Guards reach a key switch and a charging socket through an opening 174 mm wide and 112 mm high in a robot's 4 mm shell, and it needs a door with no hinge visible from outside. From the opening's centre and the door's outer face, the hinge pin is upright, 4 mm thick, 99 mm to the right and 12 mm behind the face, between lugs 50.8 mm apart. The door must swing open by 85 degrees past the shell's edge. A magnet, 8 x 2 mm, waits in the frame 75 mm to the left of centre, with its seat 4.85 mm behind the face; a second one belongs in the door. A panel stands 50 mm behind the face. The door is pulled by a fingertip, in all weathers; a scoop in the frame, 54 mm wide and 17 mm deep from the face, lets the finger in behind the middle of the door's lower edge. Volume is 30 a year.

The pin lies behind the shell, 12 mm beyond the opening's edge. A straight arm would run into that edge, so the door hangs on a gooseneck: a 7 mm thick arc of 24.5 mm radius about the pin, with a short arm back to the knuckle. As the door swings, the shell's edge sits in the hollow of the neck. The neck reaches 40 mm in, clear of the panel.

The shell's outer corner is 17.0 mm from the pin. The door's hinge side is hollowed to 17.6 mm about the pin, so it turns past.

Neck and door are one piece, which suits PA12 powder printing: no tool, no joint, and tough enough for the thin neck. The plate is 173 x 111 x 4 mm, which leaves 0.5 mm at the top, the bottom and the free side; on the hinge side the hollow trims the edge, and the gap is 0.9 mm. The knuckle is 50 mm tall with a 4.4 mm bore. A small pad holds the magnet and meets the frame at 4.85 mm, so the door stops there. It is sanded and painted.

The part in CadQuery (millimetres):

```python
"""Hatch. Swings out on a gooseneck, so that no hinge shows; y runs inward from its face."""

import math

import cadquery as cq

BASE_WALL = 4
TRIM_R = 3.5  # corners of routed openings
HATCH_W = 174
HATCH_H = 112
PANEL_GAP = 0.5
HINGE_X = 99
HINGE_Y = 12
HINGE_H = 50
MAGNET_X = -75
MAGNET_D = 8
MAGNET_T = 2
HATCH_SEAT = 4.85


def polar(r, angle):
    a = math.radians(angle)
    return (r * math.cos(a), r * math.sin(a))


door = (
    cq.Workplane("XZ")
    .rect(HATCH_W - 2 * PANEL_GAP, HATCH_H - 2 * PANEL_GAP)
    .extrude(-BASE_WALL)
    .edges("|Y")
    .fillet(TRIM_R + 2)
)
clearance = cq.Workplane("XY", origin=(HINGE_X, HINGE_Y, 0)).circle(17.6).extrude(HATCH_H / 2, both=True)
door = door.cut(clearance)  # clears the shell's edge

# The gooseneck, drawn about the hinge pin
bend = (
    cq.Workplane("XY")
    .moveTo(*polar(24.5 + 3.5, 97))
    .threePointArc(polar(24.5 + 3.5, 147), polar(24.5 + 3.5, 197))
    .tangentArcPoint(polar(24.5 - 3.5, 197), relative=False)
    .threePointArc(polar(24.5 - 3.5, 147), polar(24.5 - 3.5, 97))
    .tangentArcPoint(polar(24.5 + 3.5, 97), relative=False)
    .close()
    .extrude(HINGE_H / 2, both=True)
)
arm = (
    cq.Workplane("XY")
    .box(24.5, 6, HINGE_H, centered=(False, True, True))
    .rotate((0, 0, 0), (0, 0, 1), 97)
)
knuckle = cq.Workplane("XY").circle(4).extrude(HINGE_H / 2, both=True)
pin = cq.Workplane("XY").circle(4.4 / 2).extrude(HINGE_H / 2, both=True)
gooseneck = bend.union(arm).union(knuckle).cut(pin)
door = door.union(gooseneck.translate((HINGE_X, HINGE_Y, 0)))

seat = cq.Workplane("XZ", origin=(MAGNET_X, HATCH_SEAT, 0))
door = door.union(seat.circle((MAGNET_D + 6) / 2).extrude(2))  # the door shuts on this pad
door = door.cut(seat.circle((MAGNET_D + 0.2) / 2).extrude(MAGNET_T + 0.1))

result = door
```
